A drill press must stop when its belt lid opens. This part, fixed inside the lid, presses a switch in the tray below when the lid is shut. Datum: middle of the tray's underside, z up, lid shut.

- Lid: 1 mm steel. Its ceiling lies at z = 87 and is flat only from y = -89 to y = -79.7; beyond that it curves down to the wall on one side and steps up on the other. The lid is coated after this part is fitted.
- Switch plunger: axis at x = 26.7, y = -89.15, to be held down at z = 47.
- Pressing and coating vary, so the contact height must be adjustable by hand tool and stay set.
- Force: a few newtons, at each opening and closing.
- A plate stands beside the switch, from y = -97.3 to -94.3, up to z = 48.
- 5,000 a year.

The plunger lies at the very edge of the flat strip of ceiling, so the part steps inward to be fixed and back outward to press. A C-shaped bracket does that: a tab at the top, a web 32.5 high and a foot at z = 54.5, both legs pointing to the wall.

The tab is only 10.5 long, which keeps it on the flat strip, where it can be spot-welded. The foot is 17 long and so reaches past the plunger's axis. There a 6 mm hole takes the pilot of an M4 weld nut; a bolt in it becomes the adjustable contact, and a second nut locks it. The foot passes 6.5 mm above the neighbouring plate.

A few newtons need little metal: DC01, 1.5 thick and 16 wide, blanked, pierced and bent twice. The free corners are rounded, since hands reach in here to move the belt.

The model, in build123d:

```python
"""Lid striker. Hangs from the lid; the bolt in its foot is set to press the switch, and locked by a nut.
Here x = 0 is the plunger's axis, which lies at x = 26.7 from the datum; y and z are measured from the datum itself."""

import math
from build123d import *

WELD_NUT_HOLE = {4: 6, 6: 8}
COVER_T = 1
COVER_W = 200
LID_TOP = 88
CATCH_T = 3
CATCH_Y = -COVER_W / 2 + COVER_T + 1.7
STRIKER_Z = 54.5
STRIKER_T = 1.5
STRIKER_W = 16
STRIKER_Y, STRIKER_LEGS = 22 - COVER_W / 2, (17, LID_TOP - COVER_T - STRIKER_Z, 10.5)  # foot, web and the tab that is welded
MICRO_T = 10.3
TAPPET_Y = CATCH_Y + CATCH_T + MICRO_T / 2
CUT = Mode.SUBTRACT
Z = Vector(0, 0, 1)


def tan(angle):
    return math.tan(math.radians(angle))


def outline(corners, plane=Plane.XY, grow=0):
    """A closed sketch through corners (u, v) or (u, v, radius), grown all round if asked."""
    points, ends = [Vector(c[0], c[1]) for c in corners], []
    for k, corner in enumerate(corners):
        p = points[k]
        a, b = (points[k - 1] - p).normalized(), (points[(k + 1) % len(points)] - p).normalized()
        if len(corner) == 2:
            ends.append((p, None, p))
        else:
            r, half = corner[2], math.acos(a.dot(b)) / 2
            ends.append((p + a * (r / math.tan(half)), p + (a + b).normalized() * (r / math.sin(half) - r), p + b * (r / math.tan(half))))
    with BuildSketch(plane) as sketch:
        with BuildLine():
            for (start, middle, end), following in zip(ends, ends[1:] + ends[:1]):
                if middle is not None:
                    ThreePointArc(start, middle, end)
                if (following[0] - end).length > 1e-5:
                    Line(end, following[0])
        make_face()
        if grow:
            offset(amount=grow, kind=Kind.INTERSECTION)
    return sketch.sketch


def prism(corners, plane, length, taper=0, mode=Mode.ADD, grow=0, both=False):
    """Extrudes an outline along its plane's normal, or against it if the length is negative."""
    return extrude(outline(corners, plane, grow), abs(length), dir=plane.z_dir * math.copysign(1, length), taper=taper, both=both, mode=mode)


def turned(profile, at=(0, 0, 0), way=Z, mode=Mode.ADD):
    """Revolves a profile of (r, z) or (r, z, radius) about an axis."""
    frame = Plane(origin=at, z_dir=way)
    return revolve(outline(profile, Plane(frame.origin, frame.x_dir, -frame.y_dir)), Axis(at, way), mode=mode)


def boss(at, way, d, length, taper=0, mode=Mode.ADD):
    turned([(0, 0), (d / 2, 0), (d / 2 - length * tan(taper), length), (0, length)], at, way, mode)


def bore(at, way, d, depth):
    boss(at, way, d, depth, mode=CUT)


t, y, z, (foot, web, tab) = STRIKER_T, STRIKER_Y, STRIKER_Z, STRIKER_LEGS
with BuildPart() as striker:
    prism([(y - foot, z), (y, z, 2 * t), (y, z + web, 2 * t), (y - tab, z + web), (y - tab, z + web - t), (y - t, z + web - t, t), (y - t, z + t, t), (y - foot, z + t)], Plane.YZ, STRIKER_W / 2, both=True)
    fillet([edge for edge in striker.edges().filter_by(Axis.Z) if edge.length < 2 * t], t)
    bore((0, TAPPET_Y, z), Z, WELD_NUT_HOLE[4], t)

result = striker.part
```
